Inside the head of a machine, a coiled cable hangs down through a round opening to a moving arm. Its upper end needs an anchor and a socket.

- Fixing: the flat side of a 40 mm post, whose vertical slot takes M4 nuts anywhere along it.
- The cable must hang 42 mm in front of the slot and about 15 mm off the post's face.
- A cable clip holds it. The clip's M4 screw sits 10.5 mm behind the cable, on a 10 mm standoff.
- Above the clip is a round panel socket for a 16.2 mm hole, facing down. Its plug and sleeve reach 51 mm down from the upper face of the socket's plate, and the cable needs some straight length after that.
- The coil pulls down with up to 20 N.
- 20 machines a year.

One folded sheet does both jobs: an upright web against the post for the clip, and a flange at the top for the socket. I laser cut it from 2 mm 5052, which bends without cracking at a 2 mm inside radius, and tumble the edges smooth for the wires.

The flange lies 95 mm above the clip. Plug and sleeve take 51 of that, so 44 mm of cable run down to the clip, which takes the coil's pull. The socket's hole is 42 mm in front of the slot, like the cable, and 22 mm off the post.

Two M4 screws, 60 mm apart, go into the slot. The pull makes 20 N × 42 mm = 840 N mm, or 14 N sideways on each screw. A third 4.5 mm hole, 31.5 mm in front of the slot, takes the clip's standoff. The free corners are rounded to 3 mm.

CAD program (CadQuery, mm):

```python
"""Lead bracket. The web lies on z = 0, against the post; y is up and -x is to the front.
The origin lies on the slot's centre line, at the height of the clip's screw."""

import cadquery as cq

CLEAR = {3: 3.4, 4: 4.5, 5: 5.5, 8: 9, 10: 11}  # clearance holes by thread, ISO 273
SOCKET_HOLE = 16.2
LEAD_T = 2
LEAD_R = 2
LEAD_W, LEAD_BACK, LEAD_LOW, LEAD_TOP, LEAD_OUT, LEAD_CORNER = 70, 12, -10, 95, 38, 3
LEAD_SCREWS, LEAD_STANDOFF, LEAD_SOCKET = [(0, 10), (0, 70)], (-31.5, 0), (-42, 22)  # the round panel socket sits in the flange

inside = LEAD_TOP - LEAD_T
bracket = (
    cq.Workplane("YZ")
    .workplane(offset=LEAD_BACK)
    .moveTo(LEAD_LOW, 0)
    .lineTo(LEAD_TOP - LEAD_R - LEAD_T, 0)
    .tangentArcPoint((LEAD_TOP, LEAD_R + LEAD_T), relative=False)
    .lineTo(LEAD_TOP, LEAD_OUT)
    .lineTo(inside, LEAD_OUT)
    .lineTo(inside, LEAD_T + LEAD_R)
    .tangentArcPoint((inside - LEAD_R, LEAD_T), relative=False)
    .lineTo(LEAD_LOW, LEAD_T)
    .close()
    .extrude(-LEAD_W)
    .edges("(|Z and <Y) or (|Y and >Z)")
    .fillet(LEAD_CORNER)
)
bracket = (
    bracket.copyWorkplane(cq.Workplane("XY", origin=(0, 0, LEAD_T)))
    .pushPoints([*LEAD_SCREWS, LEAD_STANDOFF])
    .hole(CLEAR[4])
)
bracket = (
    bracket.copyWorkplane(cq.Workplane("XZ", origin=(LEAD_SOCKET[0], LEAD_TOP, LEAD_SOCKET[1])))
    .circle(SOCKET_HOLE / 2)
    .cutBlind(LEAD_T)
)

result = bracket
```
